The palm bar on a wooden claw's handle can be set in three places. Four of these parts lock it, and the owner pulls them out and pushes them back by hand each time.

Distances are from the outer face of the near rail plate:
1. Near rail plate, 0 to 3 mm.
2. Web of the palm bar, 10.5 to 13.5 mm.
3. Far rail plate, 21 to 24 mm.

All three have holes of 6.0 x 3.2 mm in line. A hard squeeze of 150 N on the bar is shared by the four, and pushes the web along the holes' 3.2 mm side. The part must not fall out when the claw is shaken, and must come out without a tool. Annual quantity: 6,000.

This is a small beam on two supports that also has to snap. Laser-cut plywood, 3 mm thick, gives both in one flat piece.

The shank is 5.8 mm wide, free in its holes. Each key takes 37.5 N at mid-span: 37.5 × 21/4/(5.8 × 3²/6) = 23 MPa, against about 45 MPa for plywood along its face grain. The shank therefore stays solid to 14.5 mm, 1 mm past the web.

Beyond that, two slits of 0.5 mm free a prong 1.2 mm wide at each edge. Their barbs measure 6.6 mm across, so each prong gives 0.3 mm to pass a 6.0 mm hole. The barbs catch 0.2 mm behind the far plate. Their backs are ramped over 0.5 mm, so a straight pull folds them in. I expect a few newtons, to be tested.

The head is 10 mm wide and 4.5 mm long, with rounded corners to pull on.

The model, in FreeCAD:

```python
"""Palm key. Free in its holes; its two prongs snap out behind the far face of the rail, and let go to a pull of a few newtons."""

import FreeCAD as App
import Part
from FreeCAD import Vector

SHEET = 3
LEAD = 0.6  # lead-in on tenons, keys and notches
BLEND_R = 3.5
SIDES = (-1, 1)
BARB = 0.4
PALM_KEY_W, PALM_KEY_HEAD_W, PALM_KEY_HEAD_L, PALM_KEY_L = 5.8, 10, 4.5, 27
PALM_KEY_PLAY, PALM_KEY_RAMP = 0.2, 0.5  # in its holes, and behind its barbs
PALM_KEY_ROOT = 14.5
PALM_KEY_SLIT = 0.5
PALM_KEY_PRONG = 1.2
RAIL_GAP = 18
PALM_KEY_CATCH = RAIL_GAP + 2 * SHEET + PALM_KEY_PLAY


def block(x0, x1, y0, y1):
    return Part.makeBox(abs(x1 - x0), abs(y1 - y0), SHEET, Vector(min(x0, x1), min(y0, y1), 0))


def shank(width, length, barbed, barb, catch, ramp=0):
    """Of a key: stands on the origin along +y, with a barb behind catch on each barbed side; a ramp lets it pull out again."""
    plain = [(width / 2, 0), (width / 2, length - LEAD), ((width - LEAD) / 2, length)]
    hooked = [plain[0], (width / 2, catch), (width / 2 + barb, catch + ramp), plain[-1]]
    left, right = (hooked if side in barbed else plain for side in SIDES)
    points = [Vector(x, y, 0) for x, y in [*right, *[(-x, y) for x, y in reversed(left)]]]
    return Part.Face(Part.makePolygon(points + points[:1])).extrude(Vector(0, 0, SHEET))


prong = PALM_KEY_W / 2 - PALM_KEY_PRONG
head = block(-PALM_KEY_HEAD_W / 2, PALM_KEY_HEAD_W / 2, -PALM_KEY_HEAD_L, 0)
corners = [e for e in head.Edges if e.BoundBox.ZLength > SHEET / 2 and e.CenterOfMass.y < -PALM_KEY_HEAD_L / 2]
head = head.makeFillet(BLEND_R, corners)
key = head.fuse(shank(PALM_KEY_W, PALM_KEY_L, SIDES, BARB, PALM_KEY_CATCH, PALM_KEY_RAMP))
for side in SIDES:
    key = key.cut(block(side * (prong - PALM_KEY_SLIT), side * prong, PALM_KEY_ROOT, PALM_KEY_L))

result = key.removeSplitter()
Part.show(result)
```
